We need the housing of a servo motor: it holds the stator, joins both end shields and sheds about 135 W without a fan. Datum: its front end face, on the shaft axis.

- Rear end face: 150.34 mm.
- Stator: laminated ring, 90.1 mm outside, 76 mm long, front face at 47.84 mm, inserted from the rear and then potted in resin. Its front insulators reach 87.4 mm diameter and have round notches of 1.65 mm radius centred on an 88.4 mm circle, every 30° from 15°.
- End shields: 89.98 mm spigots, 6 mm long, with O-rings. Clearance holes for M4 at the front: (±26.8, ±45.2) and (±45.2, ±26.8); at the rear: (±45.2, 26.8) and (±26.8, −45.2).
- Four M8 mounting screws, heads 13 mm, lie behind the flange on a 115 mm circle at 45°.
- An 80 mm wheel spins in front of the stator.

Loads: 42 N m bending at the front joint, 19.8 N m torque. The case may run 100 K above room temperature. Stay within 110 mm square. 4,000 a year.

The section is constant apart from the bores, so I extrude it in 6063-T6, which also conducts heat well. It is then sawn, bored and tapped.

The tube is 101.2 mm across, flattened to 98.4 mm, with 4.2 mm of wall between the flats and the 90 mm bore. Its corners leave an M8 head 57.5 − 6.5 − 50.6 = 0.4 mm. Full-length ribs take the M4 threads, 14 mm deep, with 2 mm of metal outside them.

The stator is 0.1 mm oversize. At 200 °C the bore opens by 90 × 23 × 10⁻⁶ × 180 = 0.37 mm, so the stator drops in and stops on the 88.4 mm extruded land. At 100 K above room temperature that grip is nearly gone. Six half-round ribs on the land, 1.5 mm high, enter the insulators' notches. They clock the stator and key its resin.

The part in build123d (millimetres):

```python
"""Body."""

import functools
import math
from build123d import *

SQUARE = 98.4
HALF = SQUARE / 2
FLANGE_T = 10.16
CAP_AT = 160.5
LEAD_IN = 0.5
BODY_L = CAP_AT - FLANGE_T
TUBE_R = 50.6
RIB_IN, RIB_OUT = 21.6, 30.8  # the side ribs, from the middle; top and bottom are flat out to RIB_OUT
CHANNEL_R, DECK_R, RIB_R = 4, 2, 0.8
BORE_D = 90  # stator and both spigots
LAND_D = 88.4  # as extruded; the stator stops on it
SPLINES, SPLINE_R, SPLINE_ANGLE = 6, 1.5, 15  # ribs on that land clock the stator, and key its potting when the hot body loosens its grip
RELIEF_DEEP, RELIEF_W = 0.25, 1.5  # undercuts at the shoulders of press seats
TIE_NEAR, TIE_FAR = 26.8, 45.2  # screws in the ribs; their heads stand clear of the cast walls of shield and cap
TIE_THREAD, TIE_DRILL = 14, 17
FRONT_TIES = [(sx * a, sy * b) for a, b in ((TIE_NEAR, TIE_FAR), (TIE_FAR, TIE_NEAR)) for sx in (1, -1) for sy in (1, -1)]
REAR_TIES = [(TIE_FAR, TIE_NEAR), (-TIE_FAR, TIE_NEAR), (TIE_NEAR, -TIE_FAR), (-TIE_NEAR, -TIE_FAR)]
SPIGOT_L = 6
STACK_AT = 58


def half_section(*points):
    """A profile of (diameter, z) points, to revolve about z."""
    with BuildSketch(Plane.XZ) as profile:
        Polygon(*[(d / 2, z) for d, z in points], align=None)
    return profile.sketch.faces()[0]


def drill_point(d):
    return d / 2 / math.tan(math.radians(59))


def tapped_hole(d, pitch, thread, drill):
    """A blind tapped hole from z = 0 downward: thread at its major diameter, then the tap drill and its point."""
    core = d - pitch
    with BuildPart() as hole:
        revolve(half_section((0, 0), (d, 0), (d, -thread), (core, -thread), (core, -drill), (0, -drill - drill_point(core))), Axis.Z)
    return hole.part


@functools.cache
def body_section():
    """The extruded profile: a flattened tube with flat top and bottom, four side ribs and four bolt channels."""
    with BuildSketch() as section:
        Circle(TUBE_R)
        Rectangle(SQUARE, SQUARE, mode=Mode.INTERSECT)
        Rectangle(2 * RIB_OUT, SQUARE)
        with Locations((0, (RIB_IN + RIB_OUT) / 2), (0, -(RIB_IN + RIB_OUT) / 2)):
            Rectangle(SQUARE, RIB_OUT - RIB_IN)
        root = math.sqrt(TUBE_R**2 - RIB_OUT**2)
        groove = math.sqrt(TUBE_R**2 - RIB_IN**2)
        for radius, places in ((CHANNEL_R, [(RIB_OUT, root), (root, RIB_OUT)]), (DECK_R, [(RIB_OUT, HALF)]), (RIB_R, [(HALF, RIB_OUT), (HALF, RIB_IN), (groove, RIB_IN)])):
            fillet([v for v in section.vertices() if any(math.dist((abs(v.X), abs(v.Y)), p) < 0.01 for p in places)], radius)
    return section.sketch.faces()[0]


@functools.cache
def body_hollow():
    with BuildSketch() as hollow:
        Circle(LAND_D / 2)
        with PolarLocations(LAND_D / 2, SPLINES, SPLINE_ANGLE):
            Circle(SPLINE_R, mode=Mode.SUBTRACT)
        fillet([v for v in hollow.vertices() if abs(math.hypot(v.X, v.Y) - LAND_D / 2) < 0.01], RIB_R)
    return hollow.sketch.faces()[0]


def stator_seat():
    """The rear bore as (diameter, z), from its mouth to its shoulder."""
    stack, relief = STACK_AT - FLANGE_T, BORE_D + 2 * RELIEF_DEEP
    return [(BORE_D + 2 * LEAD_IN, BODY_L), (BORE_D, BODY_L - 2 * LEAD_IN), (BORE_D, stack + RELIEF_W + 1), (relief, stack + RELIEF_W), (relief, stack), (0, stack)]


def spigot_seat():
    return [(BORE_D + 2 * LEAD_IN, 0), (BORE_D, 2 * LEAD_IN), (BORE_D, SPIGOT_L + 1), (0, SPIGOT_L + 1)]


with BuildPart() as body:
    extrude(body_section(), BODY_L, dir=(0, 0, 1))
    extrude(body_hollow(), BODY_L, dir=(0, 0, 1), mode=Mode.SUBTRACT)
    for end, seat in ((0, spigot_seat()), (BODY_L, stator_seat())):
        revolve(half_section((0, end), *seat), Axis.Z, mode=Mode.SUBTRACT)
    hole = tapped_hole(4, 0.7, TIE_THREAD, TIE_DRILL)
    with Locations(*[Location((x, y, 0), (180, 0, 0)) for x, y in FRONT_TIES], *[(x, y, BODY_L) for x, y in REAR_TIES]):
        add(hole, mode=Mode.SUBTRACT)

result = body.part
```
